- Two jobs in a hand riveter, two bushes for each: a roller between a lever's drive bolt and the slot of a crosshead, and a bearing for the lever's fulcrum bolt.
- Bolts: plain shanks 5.95 mm across.
- Crosshead: slots 8.2 mm wide in steel 14 mm thick, with hardened flanks.
- Fulcrum: a hole of 8.00 mm through an aluminium wing 13.8 mm thick; the bush must stay fixed in it.
- Lever plates: one at each end of the bush, their inner faces 14.4 mm apart. They must not rub on wing or crosshead.
- Load: 4,500 N across each roller and about 4,800 N on each fulcrum, for 50,000 pulls.
- Lightly oiled, not sealed.
- 40,000 a year for both jobs.

One size can do both jobs. At 8.03 mm outside, the bush presses into the 8.00 mm hole with 0.03 mm of interference and still rolls in the 8.2 mm slot with 0.17 mm of play. A single piece at 40,000 a year suits an automatic lathe.

The line contact in the slot is severe: 4,500 N over 14 mm gives a peak near 1,700 MPa. I use 16MnCr5, case-hardened to 58 HRC and 0.2 mm deep. The greatest shear lies about 0.1 mm down, inside the case, and the core of the 1 mm wall stays tough. The outside is ground after hardening.

The bore is 6.1 mm, to turn freely on the bolt. The length of 14.4 mm keeps the lever plates off the wing and the crosshead. A 0.3 mm chamfer at one end leads the bush into the press fit.

The model, in FreeCAD:

```python
"""Drive bush."""

import FreeCAD as App
import Part
from FreeCAD import Vector

M5, M6 = 5, 6
WASHER = {M5: (5.3, 10, 1), M6: (6.4, 11, 1.6)}  # ISO 7089 M5, ISO 7092 M6: bore, outside, thickness
SIDE_PLAY = 0.05
LINK_T = 3
BUSH_D, BUSH_BORE = 8.03, 6.1  # rolls in the crosshead, and is a press fit in the wing
EDGE_BREAK = 0.3
INNER_WASHER_Z = LINK_T + SIDE_PLAY
OUTER_Z = INNER_WASHER_Z + WASHER[M5][2] + SIDE_PLAY
LATTICE_Z = OUTER_Z + LINK_T
LEVER_Z = LATTICE_Z + 2 * SIDE_PLAY

bush = Part.makeCylinder(BUSH_D / 2, 2 * LEVER_Z)
bottom_edges = [e for e in bush.Edges if e.BoundBox.ZMax < EDGE_BREAK]
bush = bush.makeChamfer(EDGE_BREAK, bottom_edges)
bore = Part.makeCylinder(BUSH_BORE / 2, 2 * LEVER_Z + 2, Vector(0, 0, -1))

result = bush.cut(bore)
Part.show(result)
```
